Under the hub plate of a spraying multirotor, four sockets hold the landing legs, which makes 600 a year. Take as datum the point where a leg's axis meets the plate's underside: the leg is an 18 mm carbon tube that leans 15° outward on its way down, ends 6 mm short of the datum along its axis and has a 3.2 mm fore-and-aft cross hole 26 mm from it; the 1.9 mm plate has 4.5 mm holes 17 mm fore and aft, in rows 9 mm inboard and 5 mm outboard, reached only from above. In a hard landing the foot, 91 mm outboard of the datum, is pushed up with 128 N, and the joint is wetted with spray.

The upward push at the foot bends the joint with 128 x 0.091 = 11.6 N m. A barrel of 24 mm round an 18.1 mm bore has a section modulus of 918 mm³, so it sees only 13 MPa in 6061.

The flange is a wedge: flat against the plate on top, square to the leg below. It is 5 mm thick at its outboard edge and 13 mm at the inboard one. That puts the deeper metal under the inboard screws, which the landing pulls on. Its four holes are threaded M4, as the screws come down through the plate.

The leg sits 32 mm deep, and a cross bolt through barrel and tube keeps it from pulling out or turning. The socket is milled in three positions: flange first, then the barrel with the piece tilted by 15°, and last the cross hole with the piece on its side. It is anodised against the spray.

CAD program (FreeCAD, mm):

```python
"""Leg socket."""

import math
import FreeCAD as App
import Part
from FreeCAD import Vector

SPLAY = 15
LEG_FLANGE, LEG_FLANGE_T = [(-22, -14, 5), (22, -14, 5), (22, 16, 8), (-22, 16, 8)], 9
LEG_SCREWS = [(x, y) for x in (-17, 17) for y in (-9, 5)]
LEG_BARREL_D, LEG_SOCKET_LONG, LEG_SEAT_D, LEG_SEAT_FLOOR, LEG_BOLT = 24, 38, 18.1, 6, 26


def sin(a):
    return math.sin(math.radians(a))


def cos(a):
    return math.cos(math.radians(a))


way = Vector(0, sin(SPLAY), -cos(SPLAY))


def down_the_leg(depth):
    """The point on the axis of the leg's socket, that far under the plate."""
    return way * depth


# Flange, with its underside square to the leg
(x0, y0, _), (x1, y1, _) = LEG_FLANGE[0], LEG_FLANGE[2]
socket = Part.makeBox(x1 - x0, y1 - y0, 2 * LEG_FLANGE_T, Vector(x0, y0, -2 * LEG_FLANGE_T))
for x, y, r in LEG_FLANGE:
    middle = Vector(x, y, -LEG_FLANGE_T)
    corner = [e for e in socket.Edges if (e.CenterOfMass - middle).Length < 1e-4]
    socket = socket.makeFillet(r, corner)
socket = socket.cut(Part.makeCylinder(60, 2 * LEG_FLANGE_T, down_the_leg(LEG_FLANGE_T), way))

# Barrel
barrel = Part.makeCylinder(LEG_BARREL_D / 2, LEG_SOCKET_LONG - LEG_FLANGE_T, down_the_leg(LEG_FLANGE_T), way)
socket = socket.fuse(barrel).removeSplitter()

# Seat for the leg, with a chamfered mouth
deep = LEG_SOCKET_LONG - LEG_SEAT_FLOOR
seat = Part.makeCylinder(LEG_SEAT_D / 2, deep - 0.5, down_the_leg(LEG_SEAT_FLOOR), way)
mouth = Part.makeCone(LEG_SEAT_D / 2, LEG_SEAT_D / 2 + 0.5, 0.5, down_the_leg(LEG_SOCKET_LONG - 0.5), way)
socket = socket.cut(seat.fuse(mouth))

# Screw holes
for x, y in LEG_SCREWS:
    socket = socket.cut(Part.makeCylinder(2, 2 * LEG_FLANGE_T + 1, Vector(x, y, -2 * LEG_FLANGE_T)))

# Cross bolt, right through the barrel
bolt_start = down_the_leg(LEG_BOLT) - Vector(LEG_BARREL_D / 2 + 1, 0, 0)
socket = socket.cut(Part.makeCylinder(3.2 / 2, LEG_BARREL_D + 2, bolt_start, Vector(1, 0, 0)))

result = socket
Part.show(result)
```
